Behind the chest and face of a flat dog robot, this backbone sets where everything sits; one a year, indoors. Coordinates are from the centre line at desk level, in mm. It locates legs 25 wide at x ±48.5 with tops at 115, and rib tabs of 30 × 2, upright at (±50, 140) and level at (±33, 336). Servos, 23.2 × 12.2 with tabs 32 across, have their shafts at (-64, 200), rising inward at 45 degrees, and at (±88, 366), falling outward at 47.3 degrees; the middle of each body lies 5.5 from its shaft, further along that slope. Each slides in from outside and stalls at 0.17 N·m. A second layer doubles every servo mount. Another bracket, for a servo that mirrors the left one with its shaft at (64, 200), needs backing. Screw heads of 5.7 diameter lie in its thickness at (-28.1, 192), (-23.1, 244) and (4.9, 244). An M3 screw at (0, 369) holds a sensor. The chest panel is aligned on a 60 × 58 opening centred at 138. The face above hides it up to 388.

With so many positions to hold, one piece is better than several that must be aligned. A single laser cut in 2 mm card, from 100 to 384 mm height, sets them all.

Legs enter notches 15 mm deep, and rib tabs enter slots of 30.4 × 2.4 mm; glue fills the 0.4 mm of play. Each servo gets an open fork with a seat 24 mm wide and 10.5 mm deep, and prongs 5 mm wide under its tabs. At stall a tab takes 0.17 / 0.028 = 6 N, shared with the doubling layer. On the right shoulder there is only a land, 34 × 19.5 mm, to back the separate bracket.

The 6.2 mm holes take the screw heads and so dowel the next layer. The plate narrows to 32 mm at the neck, then widens to 58 mm to surround the two upper heads. A mast 20 mm wide carries the sensor in a 3.4 mm hole.

The model, in CadQuery:

```python
"""Torso frame. Runs from the legs to the ears, so that one cut places both legs and all four ribs; carries the sensor"""

import math
import cadquery as cq

BOARD = 2  # painted card of the figure and its frames
PLAY = 0.4  # leg in notch, tab in slot; the glue fills it
LEAD_IN = 1  # on the mouths of forks
DIAGONAL = 230  # torso is a square that stands on a corner; the head is as wide, with a square chin and a flat top
TORSO_Z = 138
HEAD_HEIGHT, HEAD_TOP = 180, 110
LEG_X, LEG_WIDTH = 48.5, 25
LEG_LENGTH = 115  # upper end
SHOULDER_X, SHOULDER_Z = 64, 200
EAR_X, EAR_Z = 88, 366
TEMPLE = math.degrees(math.atan2(HEAD_HEIGHT - DIAGONAL / 2, (DIAGONAL - HEAD_TOP) / 2))
SHOULDER_SEATS = [(-SHOULDER_X, SHOULDER_Z, 45), (SHOULDER_X, SHOULDER_Z, 135)]
EAR_SEATS = [(-EAR_X, EAR_Z, 180 + TEMPLE), (EAR_X, EAR_Z, -TEMPLE)]
SERVO_LENGTH, SERVO_WIDTH = 23.2, 12.2
SERVO_MIDDLE = (SERVO_LENGTH - SERVO_WIDTH) / 2
FORK_WIDTH, FORK_ROOT, FORK_TIP, FORK_PLAY = 34, 26, 4, 0.8
FRAME_HALF = 68
FRAME_BOTTOM = 100
FRAME_SHOULDER = 178
NECK_HALF, NECK_Z, COLLAR_HALF, COLLAR_Z, COLLAR_TOP = 16, 230, 29, 243, 251
FRAME_WINDOW, CHEST_WINDOW, CHEST_WINDOW_Z = (60, 58), (40, 42), 197
FRAME_WAIST, FRAME_WAIST_Z = (20, 46), 144
BAR_HALF, BAR_BOTTOM, BAR_WAIST, BAR_TOP, BAR_CORNER = 94, 329, 346, 360, 66
STEM_HALF, STEM_BOTTOM, STEM_WINDOW, STEM_WINDOW_Z = 20, 240, (24, 64), 292
MAST_HALF, MAST_TOP = 10, 384
RIB_TAB = 30
RIB_SEATS, HEAD_RIB_SEATS = [(-50, 140, 90), (50, 140, 90)], [(-33, 336, 0), (33, 336, 0)]
M3_IN_CARD = 3.4
M3_HEAD_ROOM = 6.2
WINDOW_R = 6
PITCH = 2.54
UNO_X, UNO_Z = -4, 178
UNO_HOLES = [(14, -24.1), (66, -19.1), (66, 8.9)]
SENSOR_Z = 369


def seat(x, y, turn):
    return cq.Workplane("XY").transformed(rotate=(0, 0, turn), offset=(x, y, 0))


def mirrored(half):
    """An outline that is symmetric about x = 0, from its right half."""
    return [*half, *[(-x, y) for x, y in reversed(half) if x]]


def row(count, pitch=PITCH):
    return [((k - (count - 1) / 2) * pitch, 0) for k in range(count)]


def open_side(turn):
    """The side of a servo, +1 or -1 along its own y, that faces away from the figure."""
    return math.copysign(1, math.cos(math.radians(turn)))


def window(size, *points):
    return cq.Workplane("XY").pushPoints(points).rect(*size).extrude(BOARD).edges("|Z").fillet(WINDOW_R)


def add_forks(plate, seats):
    """Two prongs round each servo, open away from the figure."""
    for x, z, turn in seats:
        side = open_side(turn)
        prongs = (
            seat(x, z, turn)
            .moveTo(SERVO_MIDDLE, side * (FORK_TIP - FORK_ROOT) / 2)
            .rect(FORK_WIDTH, FORK_ROOT + FORK_TIP)
            .extrude(BOARD)
        )
        servo = (
            seat(x, z, turn)
            .moveTo(SERVO_MIDDLE, 0)
            .rect(SERVO_LENGTH + FORK_PLAY, SERVO_WIDTH + FORK_PLAY)
            .extrude(BOARD)
        )
        mouth = (
            seat(x, z, turn)
            .pushPoints([(SERVO_MIDDLE + u, side * FORK_TIP) for u, _ in row(2, SERVO_LENGTH + FORK_PLAY)])
            .polygon(4, 2 * LEAD_IN)
            .extrude(BOARD)
        )
        plate = plate.union(prongs).cut(servo).cut(mouth)
    return plate


def cut_rib_slots(plate, seats):
    for s in seats:
        plate = plate.cut(seat(*s).rect(RIB_TAB + PLAY, BOARD + PLAY).extrude(BOARD))
    return plate


def uno_screws():
    return [(UNO_X + y, UNO_Z + x) for x, y in UNO_HOLES]


def chest(bottom):
    """The plate that both torso layers share, with the left shoulder's fork and a land for the right one's brackets."""
    outline = mirrored([(FRAME_HALF, bottom), (FRAME_HALF, FRAME_SHOULDER), (NECK_HALF, NECK_Z), (COLLAR_HALF, COLLAR_Z), (COLLAR_HALF, COLLAR_TOP)])
    plate = cq.Workplane("XY").polyline(outline).close().extrude(BOARD)
    plate = add_forks(plate, SHOULDER_SEATS[:1])
    servo_side = (SERVO_WIDTH + FORK_PLAY) / 2
    land = (
        seat(*SHOULDER_SEATS[1])
        .moveTo(SERVO_MIDDLE, (FORK_ROOT + servo_side) / 2)
        .rect(FORK_WIDTH, FORK_ROOT - servo_side)
        .extrude(BOARD)
    )
    return plate.union(land).cut(window(CHEST_WINDOW, (0, CHEST_WINDOW_Z)))


def add_crossbar(plate):
    """The stem and bar behind the head, with the ear forks, the sensor's mast and the slots of the head ribs."""
    outline = mirrored([(STEM_HALF, STEM_BOTTOM), (STEM_HALF, BAR_BOTTOM), (BAR_HALF, BAR_BOTTOM), (BAR_CORNER, BAR_TOP),
                        (BAR_CORNER - BAR_TOP + BAR_WAIST, BAR_WAIST), (MAST_HALF, BAR_WAIST), (MAST_HALF, MAST_TOP)])
    plate = plate.union(cq.Workplane("XY").polyline(outline).close().extrude(BOARD))
    plate = add_forks(plate, EAR_SEATS)
    plate = plate.cut(window(STEM_WINDOW, (0, STEM_WINDOW_Z)))
    return cut_rib_slots(plate, HEAD_RIB_SEATS)


legs = (
    cq.Workplane("XY", origin=(0, LEG_LENGTH / 2, 0))
    .pushPoints(row(2, 2 * LEG_X))
    .rect(LEG_WIDTH + PLAY, LEG_LENGTH)
    .extrude(BOARD)
)

frame = (
    add_crossbar(chest(FRAME_BOTTOM))
    .cut(legs)
    .cut(window(FRAME_WINDOW, (0, TORSO_Z)))
    .cut(window(FRAME_WAIST, (-FRAME_HALF, FRAME_WAIST_Z), (FRAME_HALF, FRAME_WAIST_Z)))
)
frame = cut_rib_slots(frame, RIB_SEATS)
frame = frame.cut(cq.Workplane("XY").pushPoints(uno_screws()).circle(M3_HEAD_ROOM / 2).extrude(BOARD))
frame = frame.cut(cq.Workplane("XY").moveTo(0, SENSOR_Z).circle(M3_IN_CARD / 2).extrude(BOARD))

result = frame
```
